Please close the slot where a robot's harness leaves its hollow upper arm. The slot is machined right through a wall of an aluminium casting: 50 x 22 mm overall, with full round ends. The wall is 8 mm thick at the slot's middle and 12 mm at its ends. Two cables of 9 mm and two of 6 mm come out of it. From the slot's centre, with x along its length, the 9 mm cables should leave at (±14, 4) and the 6 mm ones at (±4.5, −3).

Coolant and oil mist must stay out of the arm; there is no pressure. The harness twists inside the arm as the shoulder moves, so the cables tug a little at your part. They are threaded through with bare ends, before their connectors go on. One per robot, 300 robots a year.

One piece has to seal against the casting and against four cables. Rubber does both if it is squeezed, and NBR stands the oil.

The outline follows the slot but is 1.8 mm larger each way: 51.8 x 23.8 mm. Pressed in, the rubber is squeezed by 0.9 mm all round. It holds itself without screws, and the same squeeze closes the holes on the cables. The holes can therefore be cut at the cables' own sizes, 9 and 6 mm, which makes threading easy.

At least 3 mm of rubber stays between holes and round the edge. The seal is 8 mm thick, which gives it grip against the tug of the cables and just fills the wall where that is thinnest. Thicker rubber would find no more metal there to bear on.

A flat shape needs no mould. It is cut from sheet by water jet, which suits 300 a year. A laser would char rubber this thick, and the cut edges are what seals.

The part in CadQuery (millimetres):

```python
"""Head seal. Rubber sheet, pressed into the head's slot; that closes its holes on the cables.
The origin lies on the axis of the arm's tube; the slot's centre is at y = -27."""

import cadquery as cq

SQUEEZE = 1.8
HEAD_SLOT = (50, 22)
HEAD_SLOT_Y = -27
HEAD_SEAL_T, HEAD_SEAL_HOLES = 8, {9: (14, -23), 6: (4.5, -30)}  # it shuts the slot round two cables of each size


def head_slot_plan(more=0):
    """The harness leaves the tube here."""
    return cq.Workplane("XY").center(0, HEAD_SLOT_Y).slot2D(*(size + more for size in HEAD_SLOT))


seal = head_slot_plan(SQUEEZE).extrude(HEAD_SEAL_T)
for d, (x, y) in HEAD_SEAL_HOLES.items():
    seal = seal.faces(">Z").workplane(origin=(0, 0, 0)).pushPoints([(x, y), (-x, y)]).hole(d)

result = seal
```
